This panel closes the top of a survey catamaran's hull; one design must fit both hulls. x runs aft from the bow, y from the hull's middle.

**Under its rim:** a 12 mm stem as far as x = 24, a transom whose edge is 3 mm thick, from x = 1,197 to 1,200, and two 2.4 mm hull skins. Their outer half-breadth is 67 mm at x = 155, 104 at 490, 107 at 645, 97 at 875 and 62 at the stern, x = 1,200.

**On top:**
- A bonded hatch frame centred at x = 597, 554 mm long and 14 mm wide. Its outer sides are 84 mm from the middle on one side and 92 on the other; it is turned round for the other hull.
- Two frame brackets at x = 222 and 957. Each has M6 screws at y = ±57 and M4 screws 14 mm fore and aft of centre at y = ±28. They go into metal plates bonded below.

**Through it:** an electronics tub centred at x = 597, 520 x 133 mm with 60 mm corners.

Carrying the boat puts up to 86 N on each bracket. Salt spray, sun.

Flat and full of accurate openings, the panel suits routing from ASA sheet, from below and then from above. It also bonds to the hull like with like if the skins are ASA.

It is 5 mm thick in two steps. The upper 3 mm covers the skins' edges. The lower 2 mm is set in by 2.6 mm at the sides and 3.2 mm at the stern, so from x = 45 aft it drops between the skins, just ahead of the transom's edge, and locates the deck while the glue sets.

The hatch opening is 526 x 138 mm with 62 mm corners. That leaves the tub 3 mm at each end and 2.5 mm at each side, and leaves deck under the hatch frame's full width whichever way round it is bonded. The deck itself is symmetrical, so it fits both hulls.

Screw holes are 6.6 and 4.5 mm. Two bays, 1.5 mm deep, save weight underneath at x = 90 to 190 and 990 to 1,183, where nothing is fastened. The long top edges are rounded to 2 mm.

The part in build123d (millimetres):

```python
"""Deck."""

import functools
import math
from build123d import *

CLEAR = {2.5: 2.9, 3: 3.4, 4: 4.5, 5: 5.5, 6: 6.6, 8: 8.5}  # clearance holes, by thread
BOND = 0.2
LENGTH = 1200
DECK_Z = 340
SKIN = 2.4
HULL_NET = [
    [(86, -8, 72), (78, -8, 95), (64, -8, 137), (43, -8, 197), (17, -8, 272), (-10, -8, 350)],
    [(120, -8, -82), (108, 5, -43), (88, 14, 26), (61, 25, 117), (28, 32, 229), (-6, 37, 350)],
    [(230, -8, -4), (219, 18, 28), (200, 35, 84), (175, 56, 159), (144, 70, 251), (110, 79, 350)],
    [(400, -8, 38), (391, 36, 59), (376, 52, 100), (348, 73, 172), (314, 88, 262), (280, 98, 350)],
    [(560, -8, -20), (556, 65, 0), (548, 78, 32), (528, 99, 128), (502, 114, 245), (480, 125, 350)],
    [(720, -8, -62), (719, 68, -42), (716, 78, -9), (708, 97, 100), (698, 112, 234), (690, 122, 350)],
    [(890, -8, 44), (890, 56, 59), (890, 64, 85), (890, 80, 166), (890, 92, 264), (890, 100, 350)],
    [(1060, -8, 152), (1060, 59, 159), (1060, 61, 172), (1060, 70, 228), (1060, 78, 296), (1060, 83, 350)],
    [(1216, -8, 140), (1216, 47, 145), (1216, 46, 152), (1216, 51, 212), (1216, 57, 291), (1216, 60, 350)],
]
PANEL_T, CAP_T, DECK_EDGE_R = 5, 3, 2  # deck and transom; the cap covers the shell's edge, the rest goes inside it
SHEER_Z, SHELL_END = DECK_Z - CAP_T, LENGTH - CAP_T
PANEL_RIM = 12
PANEL_BAY_R = 6
DECK_BAYS = [(90, 190), (990, 1183)]
DECK_BAY_DEEP = 1.5
SPIGOT_FROM = 45  # the deck's spigot begins behind the stem
KEEL_T = 12
HATCH_X = 597
OPENING_L, OPENING_W, OPENING_R = 526, 138, 62
FORE_X, AFT_X = 222, 957
BIG_SCREWS, SMALL_SCREWS = [(0, -57), (0, 57)], [(x, y) for x in (-14, 14) for y in (-28, 28)]


def holes(d, spots, top, deep, plane=Plane.XY):
    """Round holes in the part being built, from top down along the plane's normal."""
    with BuildSketch(plane.offset(top)) as rounds:
        with Locations(*spots):
            Circle(d / 2)
    extrude(rounds.sketch, amount=-deep, dir=plane.z_dir, mode=Mode.SUBTRACT)


def slab(outline, z0, z1, mode=Mode.ADD, plane=Plane.XY):
    """A flat outline, laid on a plane and extruded from z0 to z1."""
    extrude(plane.offset(z0).location * outline, amount=z1 - z0, dir=plane.z_dir, mode=mode)


def polygon(corners):
    """A closed outline; a corner with a third number is rounded to that radius."""
    with BuildSketch() as outline:
        with BuildLine():
            Polyline(*[c[:2] for c in corners], close=True)
        make_face()
        for corner in corners:
            if len(corner) > 2:
                fillet(outline.vertices().sort_by_distance((*corner[:2], 0))[0], corner[2])
    return outline.sketch


def oblong(length, width, radius, at=(0, 0)):
    with BuildSketch() as outline:
        with Locations(at):
            RectangleRounded(length, width, radius)
    return outline.sketch


def shifted(spots, by):
    return [(x + by[0], y + by[1]) for x, y in spots]


@functools.cache
def hull_patch():
    return Face.make_bezier_surface(HULL_NET)


def hull_point(u, v, inset):
    """On the starboard side of a hull, or inset inside it: u runs aft and v up, each from 0 to 1."""
    point = hull_patch().position_at(u, v)
    return point - hull_patch().normal_at(u, v) * (inset * hull_outward()) if inset else point


@functools.cache
def hull_outward():
    return math.copysign(1, hull_patch().normal_at(0.5, 0.5).Y)


@functools.cache
def hull_line(inset, axis, value, count=120):
    """Close points on the line where that surface meets the plane x, y or z = value, from the bow or the keel on."""
    steps = [(k / count) ** 1.3 for k in range(count + 1)]
    rays = {"x": [((0, t), (1, t)) for t in steps], "z": [((t, 0), (t, 1)) for t in steps],
            "y": [((0, 1 - t), (0.35, 1 - t / 2)) for t in steps[:-1:2]] + [((t, 0), (0.35 + 0.65 * t, 0.5)) for t in steps]}[axis]
    points = []
    for (u0, v0), (u1, v1) in rays:
        at = lambda s: hull_point(u0 + (u1 - u0) * s, v0 + (v1 - v0) * s, inset)
        off = lambda s: tuple(at(s))["xyz".index(axis)] - value
        low, high = 0, 1
        if off(low) < 0 < off(high):
            for _ in range(8):
                middle = (low + high) / 2
                low, high = (middle, high) if off(middle) < 0 else (low, middle)
            points.append(on_line([at(low), at(high)], axis, value))
    return points


def on_line(points, axis, value):
    """The first point of a line at which x, y or z has that value."""
    off = lambda p: tuple(p)["xyz".index(axis)] - value
    a, b = next((a, b) for a, b in zip(points, points[1:]) if off(a) * off(b) <= 0)
    return a + (b - a) * (off(a) / (off(a) - off(b)))


def stretch(points, start, end, count):
    """Points for a spline from start to end along a line."""
    first, last = (min(range(len(points)), key=lambda k: (points[k] - p).length) for p in (start, end))
    return [start, *[points[first + round((last - first) * k / count)] for k in range(1, count)], end]


def both_sides(side):
    """A closed outline from one side's points and their mirror image."""
    other = [(a, -b) for a, b in side]
    with BuildSketch() as outline:
        with BuildLine():
            Spline(*side)
            Spline(*other)
            Line(side[0], other[0])
            Line(side[-1], other[-1])
        make_face()
    return outline.sketch


def deck_outline(inset, start, end):
    sheer = hull_line(inset, "z", SHEER_Z - (PANEL_T - CAP_T) * bool(inset))
    bow = on_line(sheer, "x", start) if start else on_line(sheer, "y", KEEL_T / 2)
    return both_sides([(p.X, p.Y) for p in stretch(sheer, bow, on_line(sheer, "x", end), 24)])


def deck_screws(spots):
    return [spot for x in (FORE_X, AFT_X) for spot in shifted(spots, (x, 0))]


def deck_spigot():
    return deck_outline(SKIN + BOND, SPIGOT_FROM, SHELL_END - BOND)


def deck_bays():
    sheer = hull_line(0, "z", SHEER_Z)
    return [polygon([(x, side * (on_line(sheer, "x", x).Y - PANEL_RIM), PANEL_BAY_R) for side in (1, -1) for x in ends[::side]]) for ends in DECK_BAYS]


with BuildPart() as deck:
    slab(deck_outline(0, 0, LENGTH), -CAP_T, 0)
    fillet(deck.faces().sort_by(Axis.Z)[-1].edges().sort_by(SortBy.LENGTH)[-2:], DECK_EDGE_R)
    slab(deck_spigot(), -PANEL_T, -CAP_T)
    slab(oblong(OPENING_L, OPENING_W, OPENING_R, (HATCH_X, 0)), -PANEL_T, 0, Mode.SUBTRACT)
    for bay in deck_bays():
        slab(bay, -PANEL_T, DECK_BAY_DEEP - PANEL_T, Mode.SUBTRACT)
    holes(CLEAR[6], deck_screws(BIG_SCREWS), 0, PANEL_T)
    holes(CLEAR[4], deck_screws(SMALL_SCREWS), 0, PANEL_T)

result = deck.part
```
